One cable, 8 mm thick, brings power and data into an ROV's camera housing, and this fitting takes it through the wall at up to 100 bar in fresh or sea water. The aluminium wall is 17 mm thick, with a plain 20.2 mm hole; in its outer face, our zero, an O-ring groove runs from 22 to 27.4 mm in diameter. An M20 x 1.5 nut, 6 mm thick, is available for the inside. The cable must not twist during fitting, and no water may creep along it or its two pairs of cores, which fit within 7 mm. Make 30 a year.

The fitting is turned from aluminium 6061-T6, which suits the wall it sits on, and anodised.

A 24 mm stud passes the wall and the nut with 1 mm to spare. The nut turns and the fitting stands still, so the cable isn't twisted. Ten shallow flutes on the 25 mm grip give fingers a hold meanwhile. The shoulder is plain, 31 mm wide and 3 thick, and covers the O-ring's groove. The stud is relieved under it, so it seats flat.

The cable ends in a cup 12 mm wide and 20 deep, filled with resin. Its jacket stops inside the resin, and only the cores go on through an 8.5 mm bore. Within the resin each core is bared, kept apart from the others and tinned solid, so no water creeps between its strands. A 2 mm rubber dam on the cup's floor, pierced for the cores, keeps the resin in while it sets. The sea pushes the resin inward with 10 x 113 = 1,130 N, and the step from 12 to 8.5 mm backs it up. The neck round the cup's mouth is 20 mm across, with 4 mm of wall.

The part in build123d (millimetres):

```python
"""Penetrator."""

import math
from build123d import *

CUP_D = 12
CUP_DEEP = 20
CABLE_BORE = 8.5
PORT_M, PORT_STUD, PORT_RELIEF = 20, 24, 3  # the thread, the stud's length and the width of its relief
GRIP_D, GRIP_L, PENETRATOR_NECK_D, PENETRATOR_L, FLUTES, FLUTE_D, FLUTE_DEEP = 25, 30, 20, 40, 10, 8, 0.8
SHOULDER_D, SHOULDER_T = 31, 3  # a plain shoulder covers the O-ring's groove
DOWN = (Align.CENTER, Align.CENTER, Align.MAX)


def ring(pcd, count, start=0):
    turns = [math.radians(start + 360 * i / count) for i in range(count)]
    return [(pcd / 2 * math.cos(a), pcd / 2 * math.sin(a)) for a in turns]


def on_top(points, z):
    """Places on a face that looks up."""
    return [Pos(x, y, z) for x, y in points]


def half_section(points):
    """(diameter, z) corners as a face to revolve about Z."""
    with BuildSketch(Plane.XZ) as half:
        Polygon(*[(d / 2, z) for d, z in points], align=None)
    return half.sketch


def bore(d, depth):
    Cylinder(d / 2, depth, align=DOWN, mode=Mode.SUBTRACT)


def groove(inner, outer, a, b):
    """Cuts a groove about Z between two diameters, from a to b."""
    revolve(half_section([(inner, a), (outer, a), (outer, b), (inner, b)]), Axis.Z, mode=Mode.SUBTRACT)


def stud(m, length):
    """The threaded end of a port fitting, from its tip to the shoulder at z = 0."""
    return [(m - 2, -length), (m, 1 - length), (m, 0)]


def thread_relief(m):
    """Cuts the run-out groove of a port fitting, under its shoulder."""
    groove(m - 2.2, m + 1, -PORT_RELIEF, 0)


PENETRATOR_INNER = stud(PORT_M, PORT_STUD) + [(SHOULDER_D, 0), (SHOULDER_D, SHOULDER_T)]
PENETRATOR_OUTER = [(PENETRATOR_NECK_D - 2, PENETRATOR_L), (PENETRATOR_NECK_D, PENETRATOR_L - 1), (PENETRATOR_NECK_D, GRIP_L),
                    (GRIP_D - 2, GRIP_L), (GRIP_D, GRIP_L - 1), (GRIP_D, SHOULDER_T), (SHOULDER_D, SHOULDER_T)]
PENETRATOR_FLUTES = ring(GRIP_D + FLUTE_D - 2 * FLUTE_DEEP, FLUTES)

with BuildPart() as penetrator:
    revolve(half_section(PENETRATOR_INNER + PENETRATOR_OUTER[-2::-1] + [(CABLE_BORE, PENETRATOR_L), (CABLE_BORE, -PORT_STUD)]), Axis.Z)
    thread_relief(PORT_M)
    with Locations((0, 0, PENETRATOR_L)):
        bore(CUP_D, CUP_DEEP)
    with Locations(*on_top(PENETRATOR_FLUTES, GRIP_L)):
        bore(FLUTE_D, GRIP_L - SHOULDER_T)

result = penetrator.part
```
